A row of six RJ45 sockets needs a screen that carries each plug's shield to the board's earth. Datum: panel face y = 0, board top z = 0, row's middle x = 0; mm.

- Socket body: x ±47.4, y 0.6 to 23, z 2.5 to 15.7, goes in from behind.
- Mouths at 15.9 pitch, from z 4.7: 12.0 x 6.9 for the plug, with ways above it for the latch, 6.4 wide up to z 13.5 and 4.3 wide up to z 14.9.
- Plugs are 11.68 wide. Touch both sides of each; the body has recesses there, 0.4 deep, 3.4 high and 5.4 long, centred on z 8.15.
- Earth holes of 1.3 at x 0 and ±31.8, y 4.5 and 23.1, in a 1.6 board.
- Panel window z 1.85 to 16.35; the next row's body begins 0.6 from this one.
- Must solder and resist tarnish for years indoors.
- Quantity: 60,000 a year.

With 0.6 between two socket bodies, each screen may take less than 0.3 a side. Brass C260, 0.2 thick and nickel plated, leaves 0.2 between the rows. It springs, solders and folds to a radius of one thickness. A progressive die makes it flat to shape.

It wraps face, top, ends and back. A 1.0 hem turns under the face. The rear flap is folded down last, because the body enters from behind. Openings in the face leave 0.1 round the mouths, and the slot for the latch's tail runs out through the top bend.

At each plug's sides a finger, 2.6 wide and 5 long, turns inward from the face and leans 4 degrees. Its tip stands about 0.19 inside the plug's flank, so every plug is wiped on both sides, and the recess gives it room to yield.

Six legs, 1.0 wide, go to the board: three from the hem and three from the flap. They reach 2.8 below the board's top, 1.2 past its underside, for solder.

CAD program (CadQuery, mm):

```python
"""Jack shield. flap: the length of the rear flap while it stands straight out; it is folded down once the housing is in."""

from math import cos, radians, sin
import cadquery as cq

PITCH, PORTS = 15.9, 6
PORT_X = [(n - (PORTS - 1) / 2) * PITCH for n in range(PORTS)]
PAIR_X = [-2 * PITCH, 0, 2 * PITCH]  # between the ports of each pair: the solder legs
TAIL = 2.8  # solder tails, from the board's top
JACK_W, JACK_Y, JACK_Z = 94.8, (0.6, 23), (2.5, 15.7)
MOUTH_Z = 4.7
MOUTH = [(12, 6.9), (6.4, 8.8), (4.3, 10.2)]  # width and height of the plug's, the latch's and its tail's way
FOIL = 0.2  # also the radius of its bends
SHIELD_W = JACK_W + 2 * FOIL
SHIELD_Y, SHIELD_Z = (JACK_Y[0] - FOIL, JACK_Y[1] + FOIL), (JACK_Z[0] - FOIL, JACK_Z[1] + FOIL)
SHIELD_PLAY = 0.1
SHIELD_HEM, FLAP_Z = 1.0, 4.3  # under the face, and the lower edge of the rear flap
FINGER_W, FINGER_L, FINGER_LEAN, FINGER_RELIEF = 2.6, 5, 4, 0.4  # press on the plug's shield
FINGER_Z = MOUTH_Z + MOUTH[0][1] / 2
LEG_W, LEG_Y = 1.0, 4.5


def bent(plane, points, thickness, radius):
    """Section of a bent strip, from the corners of its middle line."""
    half = thickness / 2
    points = [cq.Vector(*p) for p in points]
    section = None
    for path in (points, points[::-1]):  # up the left side, back down the other
        runs = [(b - a).normalized() for a, b in zip(path, path[1:])]
        normals = [cq.Vector(-run.y, run.x) for run in runs]
        if section is None:
            start = path[0] + normals[0] * half
            section = plane.moveTo(start.x, start.y)
        for corner, n1, n2 in zip(path[1:-1], normals, normals[1:]):
            turn = 1 if n1.cross(n2).z > 0 else -1
            middle = (n1 + n2).normalized()
            center = corner + middle * (turn * (radius + half) / middle.dot(n1))
            reach = half - turn * (radius + half)
            a, b, c = [center + n * reach for n in (n1, middle, n2)]
            section = section.lineTo(a.x, a.y).threePointArc((b.x, b.y), (c.x, c.y))
        for side in (half, -half):
            tip = path[-1] + normals[-1] * side
            section = section.lineTo(tip.x, tip.y)
    return section.close()


flap = 0

mid, bend = FOIL / 2, 2 * FOIL
front, back, low, top = SHIELD_Y[0] + mid, SHIELD_Y[1] - mid, SHIELD_Z[0] + mid, SHIELD_Z[1] - mid
end, hem, leg = SHIELD_W / 2 - mid, SHIELD_Y[0] + SHIELD_HEM, FLAP_Z + TAIL

wrap = [(hem, low), (front, low), (front, top)] + ([(back + flap, top)] if flap else [(back, top), (back, FLAP_Z)])
shield = bent(cq.Workplane("YZ"), wrap, FOIL, FOIL).extrude(SHIELD_W / 2 - bend, both=True)
ends = [(-end, JACK_Y[1]), (-end, front), (end, front), (end, JACK_Y[1])]
shield = shield.union(
    bent(cq.Workplane("XY", origin=(0, 0, SHIELD_Z[0] + bend)), ends, FOIL, FOIL)
    .extrude(SHIELD_Z[1] - SHIELD_Z[0] - 2 * bend)
)

for x in PAIR_X:  # solder legs
    shield = shield.union(
        bent(cq.Workplane("YZ", origin=(x, 0, 0)), [(hem, low), (LEG_Y, low), (LEG_Y, -TAIL)], FOIL, FOIL)
        .extrude(LEG_W / 2, both=True)
    )
    shield = shield.union(
        cq.Workplane("XY")
        .box(LEG_W, FOIL, leg, centered=(True, True, False))
        .rotate((0, 0, 0), (1, 0, 0), -90 if flap else 180)
        .translate((x, *wrap[-1]))
    )

face = cq.Workplane("XZ", origin=(0, SHIELD_Y[0], 0))
for width, height in MOUTH[:2] + [(MOUTH[2][0], SHIELD_Z[1])]:
    shield = shield.cut(
        face.pushPoints([(x, MOUTH_Z - SHIELD_PLAY) for x in PORT_X])
        .rect(width + 2 * SHIELD_PLAY, height + 2 * SHIELD_PLAY, centered=(True, False))
        .extrude(-bend - FOIL)
    )
shield = shield.cut(
    face.pushPoints([(x, FINGER_Z) for x in PORT_X])
    .rect(MOUTH[0][0] + 2 * (bend + mid), FINGER_W + 2 * FINGER_RELIEF)
    .extrude(-bend - FOIL)
)

root = MOUTH[0][0] / 2 + mid
finger = [(root + bend, front), (root, front),
          (root - FINGER_L * sin(radians(FINGER_LEAN)), front + FINGER_L * cos(radians(FINGER_LEAN)))]
for x in PORT_X:
    for side in (-1, 1):
        section = bent(cq.Workplane("XY", origin=(0, 0, FINGER_Z)), [(x + side * u, y) for u, y in finger], FOIL, FOIL)
        shield = shield.union(section.extrude(FINGER_W / 2, both=True))

result = shield
```
